- Cover for the rear opening of a robot's base, through which signal cables enter.
- Datum: the middle of the base at floor level; y across, z up.
- Opening: 232 mm wide, from z = 26 to 101. M6 threads beside it at (±129, 36) and (±129, 96). A soft foam seal, 1.5 mm thick, lies between; steel rings round the screws stop it at 1 mm when clamped.
- Behind the panel sits a block with three M16 cable ports at y = 8, 40 and 72, z = 82. Their plugs have 21 mm collars that seat behind the panel. Two M4 screws at (−29, 82) and (108, 82) hold the block.
- An M25 conduit fitting with a 35 mm body passes at (−80, 70).
- Room on the base's rear face: y ±145, z 12 to 113.
- Dusty hall, IP54; only cable pull as load.
- The base holds 400 V wiring, so the panel is earthed through its four M6 screws.
- 500 a year.

This is a flat lid with holes, so it is laser-cut from pickled 4 mm S235, tumbled and powder-coated. On the outside the powder is masked off, 12 mm across, round the four M6 holes, so that the 10.5 mm screw heads sit on bare steel and earth the panel. Nothing in the brief calls for a bend.

At 282 × 96 mm it overlaps the opening by 25 mm at the sides and by 10 mm or more above and below. That gives the seal a continuous band, and the sheet is 4 mm thick so that it presses the whole of it. The screws stand 258 mm apart, and even soft foam at 0.01 N/mm² pushes on the 21 mm of band above and below with 0.21 N/mm. In full, that push would bow a 2 mm sheet by 0.9 mm in the middle; it fades as the foam swells back, and the two would settle at a bow of about 0.4 mm. That would leave about 0.1 mm of the seal's 0.5 mm squeeze, under a tenth of its thickness, where foam needs about a quarter to keep water out, so 2 mm would miss IP54. A 4 mm sheet is eight times as stiff: it bows by 0.9 / 8 = 0.1 mm and leaves 0.4 mm of squeeze, 27% of the foam's 1.5 mm.

The three ports share one slot, 120 × 24 mm. It passes the 21 mm collars with 1.5 mm to spare above and below, and any port can be used without touching its neighbour. The threads sit in the thicker block, because 4 mm of sheet would hold fewer than three turns of M16 × 1.5.

The conduit fitting has a round 25.4 mm hole of its own. Its body ends 42 mm from the slot, so a spanner gets round it. Four 6.6 mm holes take the M6 screws and two of 4.5 mm the block's. All six screws are 12 mm long, which puts 7 mm into the base's threads and 8 mm into the block's.

The model, in OpenSCAD:

```openscad
// Rear panel, drawn flat as seen from outside: x is the brief's y, y is its z, and z = 0 is the face on the seal.

$fn = 96;
eps = 0.01;

// hole diameter by thread size; the screws take a thread locker that also seals
CLEARANCE_4 = 4.5;
CLEARANCE_6 = 6.6;

BAY_HALF = 146;
SLOPE_FOOT = 20;
PANEL_SCREWS = [for (y = [-129, 129], z = [36, 96]) [y, z]];
PANEL_CONDUIT = [-80, 70];
CONDUIT_HOLE = 25.4;
PORT_SCREWS = [[-29, 82], [108, 82]];
SHEET = 4;  // 2 would bow, and press the seal too little between the screws
LID_HALF = BAY_HALF - 5;

module oblong(x0, x1, y0, y1, r) {
    translate([x0 + r, y0 + r])
        offset(r = r)
            square([x1 - x0 - 2 * r, y1 - y0 - 2 * r]);
}

module holes(points, d) {
    for (p = points)
        translate([p[0], p[1], -eps])
            cylinder(d = d, h = SHEET + 2 * eps);
}

module panel() {
    difference() {
        linear_extrude(height = SHEET)
            oblong(-LID_HALF, LID_HALF, SLOPE_FOOT - 5, 111, 4);

        translate([0, 0, -eps])
            linear_extrude(height = SHEET + 2 * eps)
                oblong(-20, 100, 70, 94, 7);

        holes(PANEL_SCREWS, CLEARANCE_6);
        holes(PORT_SCREWS, CLEARANCE_4);
        holes([PANEL_CONDUIT], CONDUIT_HOLE);
    }
}

panel();
```
